Design the carrier, 30,000 a year, that holds a tape drive and slides with it into a library; the whole module weighs 2 kg and is pulled out with 30 N. Positions are in mm from the lower left corner of the rear plate's outer face: x right, y inward, z up. The library's guides hold 1 mm edges with tops at z = 38, reaching x = 10.5 and 218. The drive is 146.05 wide, centred on x = 90, stands on z = 1 from y = 25 to 236 on a bottom cover 0.6 thick and 143.85 wide, and has M3 side threads at y = 104.35 and 183.6, z = 11. The plate, 1.2 thick, has slots 1.2 wide for fixing tabs: upright ones, 6.3 long, at x = 16.2 and 163.8 (z = 19.4) and level ones, 9.2 long, at x = 177.6 and 202.6 (z = 37.5). A circuit board hangs under the right guide on three M3 pillars, their mouths countersunk to 3.6 mm, at (190, 150), (212, 150) and (212, 41.5). Cables cross to it behind the drive, a gap cover is screwed on there, with M3 screws from above at (170.6, 8.3) and from the left at y = 13, z = 30, and a key must reach the drive's reel at (103, 179) from below.

Floor, walls, rail and shelf can all be one folded section, so the sled is a single blank of 1 mm galvanised steel, bent in a progressive die with inner radii of 1 mm. The left wall turns out into a narrow rail, the right one into a shelf 54 mm wide that also carries the board. Countersunk holes are to keep the board's screws flush with the sliding face, but as drawn, 5.5 mm across, they do not: the cone of a standard M3 countersunk head runs out to 6.3 mm, above which only a rim is left, so the head stands up to (6.3 - 5.5) / 2 = 0.4 mm proud. The countersinks must be opened to 6.3 mm. The cone is then still 6.3 - 2 x 1 = 4.3 mm across where it leaves the sheet, so the pillars' mouths must grow from 3.6 to 4.5 mm.

The walls stand 0.25 mm clear of the drive on each side, so that it drops in easily. Four embossed lands, 8 mm across, fill that gap at the screws, which then do not pull the walls in.

Four tabs pass through the plate. They stand 0.9 mm proud and are staked into heads 1.8 mm wide and 0.5 high, wider than the 1.2 mm slots.

A 16 mm hole in the right wall lets the cables' plugs through, and an 8 mm hole in the floor admits the key. The rail's front corner is rounded to 3.5 mm to find its guide. The cover's upper screw gets a tapped collar in the shelf; its side screw passes a 3.4 mm hole in the left wall, into a nut on the cover.

CAD program (CadQuery, mm):

```python
"""Sled."""

import cadquery as cq

PLATE_W = 222
PLATE_T = 1.2
SLED_T, SLED_END, RAIL_X, SHELF_X, SHELF_Z = 1, 238, 10.5, 218, 38
SLED_PLAY, LAND_D = 0.25, 8  # the walls stand clear of the drive, and meet it with four embossed lands
WALL_TAB_Z, WALL_TAB_W, SHELF_TABS, SHELF_TAB_W, STAKE, STAKE_W = 19.4, 6, (177.6, 202.6), 7.5, 0.5, 1.8
SHELF_SCREWS = [(190, 150), (212, 150), (212, 41.5)]
SHELF_HOLES = [(194, 14), (194, 34)]
COVER_SCREW = (170.6, 8.3)
COVER_SIDE = (13, 30)
GROMMET, GROMMET_D = (13, 18), 16  # (y, z) in the right wall; the looms' plugs pass the bare hole
M3_CLEAR = 3.4
DRIVE = cq.Vector(90, 25, SLED_T)
DRIVE_W = 146.05
DRIVE_L = 206
MOUNT_Y, MOUNT_Z = (DRIVE_L - 47.4, DRIVE_L - 47.4 - 79.25), 10  # side holes of SFF-8551
SUPPLY = (13, 154)
WALL_X = [DRIVE.x + s * ((DRIVE_W + SLED_T) / 2 + SLED_PLAY) for s in (-1, 1)]
MOUNTS = [(DRIVE.y + y, DRIVE.z + MOUNT_Z) for y in MOUNT_Y]

staked = True

top, half, (left, right) = SHELF_Z - SLED_T / 2, SLED_T / 2, WALL_X

# the bent sheet: rail, left wall, floor, right wall, shelf
sled = (
    cq.Workplane("XZ", origin=(0, PLATE_T, 0))
    .polyline([
        (RAIL_X, SHELF_Z),
        (left + half, SHELF_Z),
        (left + half, SLED_T),
        (right - half, SLED_T),
        (right - half, SHELF_Z),
        (SHELF_X, SHELF_Z),
        (SHELF_X, SHELF_Z - SLED_T),
        (right + half, SHELF_Z - SLED_T),
        (right + half, 0),
        (left - half, 0),
        (left - half, SHELF_Z - SLED_T),
        (RAIL_X, SHELF_Z - SLED_T),
    ])
    .close()
    .extrude(PLATE_T - SLED_END)
)
# inside of the bends, then outside
sled = sled.edges("|Y").edges("(>>Z[1] or >>Z[-2]) exc (<X or >X)").fillet(SLED_T)
sled = sled.edges("|Y").edges("(>Z or <Z) exc (<X or >X)").fillet(2 * SLED_T)
sled = sled.edges("|Z and <X and >Y").fillet(3.5)  # the rail's lead-in

# tabs through the plate, with their staked heads
for places, size, head in (
    ([(x, WALL_TAB_Z) for x in WALL_X], (SLED_T, WALL_TAB_W), (STAKE_W, WALL_TAB_W)),
    ([(x, top) for x in SHELF_TABS], (SHELF_TAB_W, SLED_T), (SHELF_TAB_W, STAKE_W)),
):
    end_size, end_length = (head, STAKE) if staked else (size, STAKE * STAKE_W / SLED_T)
    sled = sled.union(cq.Workplane("XZ").pushPoints(places).rect(*size).extrude(-PLATE_T))
    sled = sled.union(cq.Workplane("XZ").pushPoints(places).rect(*end_size).extrude(end_length))

# embossed lands: raised inside the walls, hollow outside
for x, s in zip(WALL_X, (1, -1)):
    for y, z in MOUNTS:
        land, hollow = (
            cq.Workplane(obj=cq.Solid.makeCone(
                LAND_D / 2 + SLED_PLAY, LAND_D / 2, SLED_PLAY,
                cq.Vector(level, y, z), cq.Vector(s, 0, 0),
            ))
            for level in (x + s * half, x - s * half)
        )
        sled = sled.union(land).cut(hollow)

# holes in the walls and the floor
sled = sled.cut(cq.Workplane("YZ").pushPoints(MOUNTS).circle(M3_CLEAR / 2).extrude(PLATE_W))
sled = sled.cut(
    cq.Workplane("XY")
    .center(DRIVE.x + SUPPLY[0], DRIVE.y + SUPPLY[1])
    .circle(8 / 2)
    .extrude(SLED_T)
)  # to rewind by hand
sled = sled.cut(cq.Workplane("YZ").center(*COVER_SIDE).circle(M3_CLEAR / 2).extrude(DRIVE.x))
sled = sled.cut(
    cq.Workplane("YZ", origin=(DRIVE.x, 0, 0))
    .center(*GROMMET)
    .circle(GROMMET_D / 2)
    .extrude(PLATE_W - DRIVE.x)
)

# the shelf's boss and holes
sled = sled.union(
    cq.Workplane("XY", origin=(0, 0, top - 1.5 * SLED_T))
    .center(*COVER_SCREW)
    .circle((3 + SLED_T) / 2)
    .extrude(1.5 * SLED_T)
)
shelf = cq.Workplane("XY", origin=(0, 0, SHELF_Z))
sled = (
    sled.copyWorkplane(shelf)
    .pushPoints([COVER_SCREW, *SHELF_HOLES])
    .hole(3, 2 * SLED_T)
)
sled = (
    sled.copyWorkplane(shelf)
    .pushPoints(SHELF_SCREWS)
    .cskHole(2 * 2.1, 2 * 2.75, 90, 2 * SLED_T)
)

result = sled
```
